Two side frames stand parallel and need tying together at the top. Each ends in a 60 mm wide beam. The beams' centre lines are 790 mm apart, and each has a pair of M6 threads in its top face, 30 mm apart along the beam.

Spacing matters: a moving rack between the frames has only 1 mm of play to each beam. The tie goes on from above after the frames are up, and it must come off again.

It also carries a third of the roof, about 120 N, on a stay screwed to its top with two M6 screws, 35 mm each side of the middle. A flat sensor bracket is welded to its underside near the middle. There are about 300 mm of free height above it. 600 pieces a year.

A 60 x 40 x 3 mm tube of S235, laid flat, gives a broad seat on the beams and a flat underside for the bracket. It is 850 mm long, so its ends finish level with the beams' outer faces. Strength is no issue: 120 N in the middle of 790 mm makes 24 N m, or 3.5 MPa.

The fastening shapes the rest. A screw through the whole tube would squeeze its walls together. So the screws clamp the lower wall only, through 6.6 mm holes, and 11 mm holes above them let head and key pass. Two screws at each end keep the tie square to the beam. Their 0.3 mm of play round the screw stays well inside the rack's 1 mm.

The stay's screws go into rivet nuts, since 3 mm of wall is too little for an M6 thread.

The part in build123d (millimetres):

```python
"""Top tie."""

from build123d import *

X, Y, Z = Vector(1, 0, 0), Vector(0, 1, 0), Vector(0, 0, 1)
SIDES = (1, -1)
HAND = {1: "left", -1: "right"}
ON = (Align.CENTER, Align.CENTER, Align.MIN)
CLEAR = {3: 3.4, 4: 4.5, 5: 5.5, 6: 6.6, 8: 9, 10: 11}
RIVET_NUTS = {4: (6, 3, 9), 5: (7, 3.5, 10), 6: (9, 3, 12), 8: (11, 6, 15)}  # hole; depths at which the thread begins and ends
ACCESS = 11  # passes the head of an M6 screw
LENGTH = 2660
HALF = 450
TIERS, TIER_PITCH, FIRST_TIER = 6, 450, 720
TIER_Z = [FIRST_TIER + k * TIER_PITCH for k in range(TIERS)]  # roller axes
LIFT_X = 1620
SKIRT_HALF = 720
WAIST_Z = 960
CORNER = 180
BAND_Z = 3610
CAP_Z = 3700
TRIM_Z = 3765
LAMP_Z = (BAND_Z + CAP_Z) / 2
APRON_SCREWS = (-200, 200)
BULKHEAD_SCREWS = (240, 570)
STRAP_Z = (1300, 2300, 3470)
LEG_STRAP_Z = 400
SKIRT_STRAPS = (240, 1045, 1840, 2195, 2420)
SKIRT_PULLS = (1300, 2150)
HOUSING_HALF = 515
HOUSING_Y = 790
HOUSING_TAB = 32
HOUSING_X = (LIFT_X - HOUSING_HALF, LIFT_X + HOUSING_HALF)
HOUSING_SCREWS = (HOUSING_X[0] - HOUSING_TAB, HOUSING_X[1] + HOUSING_TAB)
SEAM_SCREW = (60, 16)
HOUSING_STRAP_X = 1990
PIT, PIT_LAP, PIT_X, PIT_Z = (970, 380), 24, sum(SKIRT_PULLS) / 2, 405  # the way into the lift's pit, behind the skirt's two pulls
PIT_SCREWS = [(k * (PIT[0] / 2 - 2 * PIT_LAP), s * (PIT[1] + PIT_LAP) / 2) for k in (-1, 0, 1) for s in SIDES]
SKIRTS = {  # from, to, screws
    "Long skirt": (CORNER, LENGTH - CORNER, (240, 820, 1840, 2420)),
    "Front skirt": (CORNER, HOUSING_X[0], (240, 1045)),
    "Rear skirt": (HOUSING_X[1], LENGTH - CORNER, (2195, 2420)),
}
MULLION_X, MULLION = (735, 1880), (50, 25, 2)
DOOR_TUBE = (20, 20, 2)
ACTUATOR_RISE = 22
ACTUATOR_SCREW = 12
DOOR_H, DOOR_Z = TRIM_Z - WAIST_Z - 2, (TRIM_Z + WAIST_Z) / 2
HATCH_W, HATCH_H, HATCH_Z = 640, 1200, 810
HINGES = (-1220, 0, 1220)
HATCH_HINGES = (-450, 450)
HINGE_SCREW = (14, 15)
TUBE_IN = HINGE_SCREW[0]
CATCH_SCREWS = (-12, 12)
LOCK_Z = 1450
DOORS = {  # width, height, hinges, height of the pull
    "Front": (MULLION_X[0] - MULLION[0] / 2 - CORNER, DOOR_H, HINGES, -780),
    "Middle": (MULLION_X[1] - MULLION_X[0] - MULLION[0], DOOR_H, HINGES, -780),
    "Rear": (LENGTH - CORNER - MULLION_X[1] - MULLION[0] / 2, DOOR_H, HINGES, -780),
    "Narrow": (LENGTH - CORNER - HOUSING_X[1], DOOR_H, HINGES, -780),
    "Cabinet": (HATCH_W, HATCH_H, HATCH_HINGES, 200),
}
MULLION_HINGE = MULLION_X[0] + MULLION[0] / 2
PLAIN_DOORS = [("Front", CORNER, 1), ("Middle", MULLION_HINGE, 1), ("Rear", LENGTH - CORNER, -1)]  # hinge line, way to the free edge
HOUSING_DOORS = [("Front", CORNER, 1), ("Narrow", MULLION_HINGE, 1), ("Narrow", LENGTH - CORNER, -1)]
CATCH_X = sorted({x + way * (DOORS[kind][0] - TUBE_IN) for kind, x, way in PLAIN_DOORS + HOUSING_DOORS})
POST = 60
PLATE = 10
FRAME_Y = 395
FRAME_OUT = FRAME_Y + POST / 2
FRONT_X, MIDDLE_X = 120, 1230
REAR_X = LENGTH - FRONT_X
BASE, BASE_X, BASE_Z = (50, 100, 4), 50, 90
BASE_TOP = BASE_Z + BASE[1]
LEG = (60, 40, 3)
CROSS_Z = 620
CROSS_TOP = CROSS_Z + POST
POST_Z = CROSS_TOP + PLATE
POST_BOLT = 48
GUIDE_Z = 640
BEAM_Z, SILL_Z = 3550, WAIST_Z + POST / 2
BAYS = {"Front sill": (FRONT_X, MIDDLE_X), "Middle sill": (MIDDLE_X, LIFT_X), "Rear sill": (LIFT_X, REAR_X)}
TIE, TIE_X, TIE_SCREW, STAY_SCREW = (60, 40, 3), (400, 1330, 2330), 15, 70
BEARER_HOLE = 25
BEARER_DROP = 22
ROLLER_PLAY = 3
RAIL_SCREW = 16
DECKS = {  # rollers: count, pitch, length; rails: half length, drop, rise; places of screws; which rollers drive
    "Tier": dict(count=10, pitch=125, roller=520, half=610, drop=40, rise=55, screws=(-522.5, 597.5), board=500, eyes=(-500, 375), motors=(9,)),
    "Deck": dict(count=6, pitch=125, roller=520, half=335, drop=40, rise=55, screws=(-220, 220), board=0, eyes=(-250, 250), motors=(3,)),
    "Line": dict(count=12, pitch=112.5, roller=620, half=674, drop=70, rise=55, screws=(-530, 530), board=0, eyes=(-225, 450), motors=(4, 7)),
    "Corner": dict(count=6, pitch=112.5, roller=620, half=336.5, drop=70, rise=55, screws=(-270, 270), board=0, eyes=(-112.5,), motors=(4,)),
}
DUCT_SCREW_Y = 20
DUCT_SCREWS = {"Line": (-600, 0, 600), "Corner": (-200, 200)}
CURTAIN_SCREWS = (725, 1205)
RAIL_GRID = 60
RACK_Z = (625, 3572)
UPRIGHT = (60, 30, 3)
RACK_TIE = (30, 40, 3)
RACK_TIE_Z = (650, 3420)
RACK_TIE_SCREW = 8
PAD_SCREW = 14
JUNCTION_SCREW = 55
REACH_RAIL_Y = 388
REACH_RAIL_X, REACH_RAIL = 155, 1000
REACH_RAIL_HOLES = range(20, REACH_RAIL, RAIL_GRID)
BED_SCREWS = [x + RAIL_GRID / 2 for x in (*REACH_RAIL_HOLES[:-1:2], REACH_RAIL_HOLES[-2])]
BAR = (40, 40, 3)
CABINET_HALF, CABINET_Z, CABINET_DEPTH, CABINET_SHEET = 330, (260, 1420), 330, 2
LID_SCREW = 24
LID_SCREW_Z = (320, 840, 1360)
CABINET_SCREWS = [(-200, SILL_Z), (200, SILL_Z), (0, 790), (0, 1380)]
FAN_AT = (200, 110)
FAN_SCREW = 52.5
CABINET_CATCH = HOUSING_Y - HALF + FRAME_Y - FRAME_OUT
DIN_Z = (690, 890)
DIN_SCREW = 284
PANEL_UNITS = {  # width, height, depth, places
    "Lift drive": (85, 170, 180, [(-250, 1200)]),
    "Reach drive": (55, 170, 170, [(-140, 1200)]),
    "Braking resistor": (40, 200, 60, [(220, 1200)]),
    "Mains filter": (60, 170, 85, [(120, 1200)]),
    "Brake chopper": (50, 130, 80, [(-65, 1200)]),
}
STAND_HALF = DECKS["Line"]["roller"] / 2 + ROLLER_PLAY + RAIL_SCREW
TRANSFER_SCREW = 100


def on(point, way=Z, along=None):
    """The place at point whose z axis is way and whose x axis is along."""
    return Location(Plane(point, x_dir=along, z_dir=way))


def grid(a, b):
    return [(i * a, j * b) for i in SIDES for j in SIDES]


def both(values):
    return sorted({s * v for v in values for s in SIDES})


def rounds(points, way, d, length, mode=Mode.ADD):
    if points:
        with Locations(*[on(p, way) for p in points]):
            Cylinder(d / 2, length, align=ON, mode=mode)


def holes(points, way, d, depth):
    rounds(points, way, d, depth, Mode.SUBTRACT)


def tube(plane, size, length):
    w, h, wall = size
    with BuildSketch(plane) as shape:
        RectangleRounded(w, h, 2 * wall)
        RectangleRounded(w - 2 * wall, h - 2 * wall, wall, mode=Mode.SUBTRACT)
    extrude(shape.sketch, amount=length)


def hinge_heights(hinges, middle=0):
    return [middle + z + s * HINGE_SCREW[1] for z in hinges for s in SIDES]


BEARER_Z = [z - DECKS["Tier"]["drop"] for z in TIER_Z[1:]]
BEAM_X = FRONT_X + POST / 2


def rail_screw_y(kind):
    return DECKS[kind]["roller"] / 2 + ROLLER_PLAY + RAIL_SCREW


def ears(h):
    return [s * (h / 2 + 9) for s in SIDES]


def cross_seats(offset):
    posts = (8, Z, [(0, y, POST / 2) for y in both((FRAME_Y - POST_BOLT, FRAME_Y + POST_BOLT))])
    return [posts, (6, Z, [(-offset, s * rail_screw_y("Tier"), POST / 2) for s in SIDES])]


def sill_seats(name):
    start, end = BAYS[name][0] + POST / 2, BAYS[name][1] - POST / 2

    def here(xs):
        return [x - start for x in sorted(set(xs)) if start < x < end]

    return [
        (6, -Z, [(x, 0, -POST / 2) for x in here(x for row in SKIRTS.values() for x in row[2])]),
        *[(6, s * Y, [(x, s * POST / 2, 0) for x in here([*HOUSING_SCREWS, *[LIFT_X + x for x, _ in CABINET_SCREWS]])]) for s in SIDES],
    ]


def upright_seats(side):
    ties = (6, X, [(UPRIGHT[0] / 2, 0, z + s * RACK_TIE_SCREW - RACK_Z[0]) for z in RACK_TIE_Z for s in SIDES])
    return [ties, (6, side * Y, [(s * PAD_SCREW, side * UPRIGHT[1] / 2, BEAM_Z - RACK_Z[0]) for s in SIDES])]


def stile_seats(z):
    return [(5, -Y, [(0, -DOOR_TUBE[1] / 2, z + s * ACTUATOR_SCREW) for s in SIDES])]


TONGUE_Z, ACTUATOR_Z = LOCK_Z + ACTUATOR_RISE, CABINET_Z[0] - CABINET_SHEET - ACTUATOR_RISE
PANEL_SCREWS = [(s * DIN_SCREW, z) for z in DIN_Z for s in SIDES] + [(x, z + e) for _, h, _, [(x, z)] in PANEL_UNITS.values() for e in ears(h)]
NUT_SEATS = {  # walls too thin to tap: thread, the way the wall faces, places. A piece that serves either side has the holes of both.
    "Base beam": [(6, Z, [(x - BASE_X, 0, BASE[1] / 2) for x in (*SKIRT_STRAPS, HOUSING_STRAP_X)])],
    "Base leg": [
        (6, -X, [(-LEG[0] / 2, 0, z - BASE_TOP) for z in BULKHEAD_SCREWS]),
        *[(6, s * Y, [(0, s * LEG[1] / 2, LEG_STRAP_Z - BASE_TOP)]) for s in SIDES],
    ],
    "Cross beam": [*cross_seats(POST / 2 - BEARER_HOLE), (6, -Z, [(0, y, -POST / 2) for y in APRON_SCREWS])],
    "Outfeed beam": cross_seats(0),
    "Corner post": [
        (6, -X, [(-POST / 2, 0, z - POST_Z) for z in (*[b - BEARER_DROP for b in BEARER_Z], *CURTAIN_SCREWS, LAMP_Z)]),
        *[(6, s * Y, [(0, s * POST / 2, z - POST_Z) for z in (*STRAP_Z, LAMP_Z)]) for s in SIDES],
    ],
    "Middle post": [(6, X, [(POST / 2, 0, z - BEARER_DROP - POST_Z) for z in BEARER_Z])],
    "Guide post": [(6, Y, [(0, POST / 2, z - GUIDE_Z) for x, z in CABINET_SCREWS if x == 0])],
    **{name: sill_seats(name) for name in BAYS},
    "Reach beam": [(6, s * Z, [(REACH_RAIL_X + x - BEAM_X, REACH_RAIL_Y - FRAME_Y, s * POST / 2) for x in BED_SCREWS]) for s in SIDES],
    "Top beam": [
        (6, Z, [(x + s * TIE_SCREW - BEAM_X, 0, POST / 2) for x in TIE_X for s in SIDES]),
        (5, Z, [(x + u - BEAM_X, 0, POST / 2) for x in CATCH_X for u in CATCH_SCREWS]),
        *[(6, s * Y, [(x - BEAM_X, s * POST / 2, 0) for x in HOUSING_SCREWS]) for s in SIDES],
    ],
    "Top tie": [(6, Z, [(0, s * STAY_SCREW / 2, TIE[1] / 2) for s in SIDES])],
    "Tier bearer": [(6, Z, [(BEARER_HOLE, s * rail_screw_y("Tier"), 0) for s in SIDES])],
    **{f"Rack upright {HAND[s]}": upright_seats(s) for s in SIDES},
    "Rack tie": [(6, -X, [(-RACK_TIE[0] / 2, s * JUNCTION_SCREW, 0) for s in SIDES])],
    "Carriage beam": [(6, Z, [(0, s * rail_screw_y("Deck"), BAR[1] / 2) for s in SIDES])],
    "Stand bar": [(6, Z, [(0, y, BAR[1] / 2) for y in both((STAND_HALF, TRANSFER_SCREW))])],
    **{f"{kind} rail": [(5, Z, [(x, DUCT_SCREW_Y, DECKS[kind]["rise"]) for x in xs])] for kind, xs in DUCT_SCREWS.items()},
    **{f"Long skirt {HAND[s]}": [(5, s * Y, [(PIT_X - LENGTH / 2 + u, s * SKIRT_HALF, PIT_Z + v) for u, v in PIT_SCREWS])] for s in SIDES},
    **{f"Corner upright {HAND[s]}": [(5, s * Y, [(CORNER - HINGE_SCREW[0], 0, z) for z in hinge_heights(HINGES, DOOR_Z - WAIST_Z)])] for s in SIDES},
    **{f"Lower housing {HAND[s]}": [(5, s * Y, [(HATCH_W / 2 + HINGE_SCREW[0], s * HOUSING_Y, z) for z in hinge_heights(HATCH_HINGES, HATCH_Z)])] for s in SIDES},
    **{f"{kind} door {HAND[s]}": [(5, Z, [(s * HINGE_SCREW[0], y, 0) for y in hinge_heights(DOORS[kind][2])])] for kind in DOORS for s in SIDES},
    "Hinge mullion": [(5, Y, [(MULLION[0] / 2 - HINGE_SCREW[0], MULLION[1] / 2, z) for z in hinge_heights(HINGES)])],
    "Door stile": stile_seats(TONGUE_Z - DOOR_Z),
    "Cabinet stile": stile_seats(ACTUATOR_Z - HATCH_Z),
    "Seam strip": [(5, Z, [(s * SEAM_SCREW[0], SEAM_SCREW[1], 0) for s in SIDES])],
    "Cabinet body": [
        (5, Y, [(x, CABINET_SHEET, z - CABINET_Z[0]) for x, z in PANEL_SCREWS]),
        (5, Y, [(s * (CABINET_HALF - LID_SCREW), CABINET_DEPTH, z - CABINET_Z[0]) for z in LID_SCREW_Z for s in SIDES]),
    ],
    "Cabinet end": [
        (4, Z, [(FAN_AT[0] + u, FAN_AT[1] + v, CABINET_SHEET) for u, v in grid(FAN_SCREW, FAN_SCREW)]),
        (5, Z, [(s * (HATCH_W / 2 - TUBE_IN) + u, CABINET_CATCH, CABINET_SHEET) for s in SIDES for u in CATCH_SCREWS]),
        (5, Y, [(0, CABINET_DEPTH, -LID_SCREW)]),
    ],
}


def nut_holes(piece, wall):
    for d, way, points in NUT_SEATS[piece]:
        holes(points, -way, RIVET_NUTS[d][0], wall)


with BuildPart() as part:
    tube(Plane.XZ.offset(-FRAME_OUT), TIE, 2 * FRAME_OUT)
    holes([(*p, -TIE[1] / 2) for p in grid(TIE_SCREW, FRAME_Y)], Z, CLEAR[6], TIE[2])
    holes([(*p, TIE[1] / 2) for p in grid(TIE_SCREW, FRAME_Y)], -Z, ACCESS, TIE[2])
    nut_holes("Top tie", TIE[2])

result = part.part
```
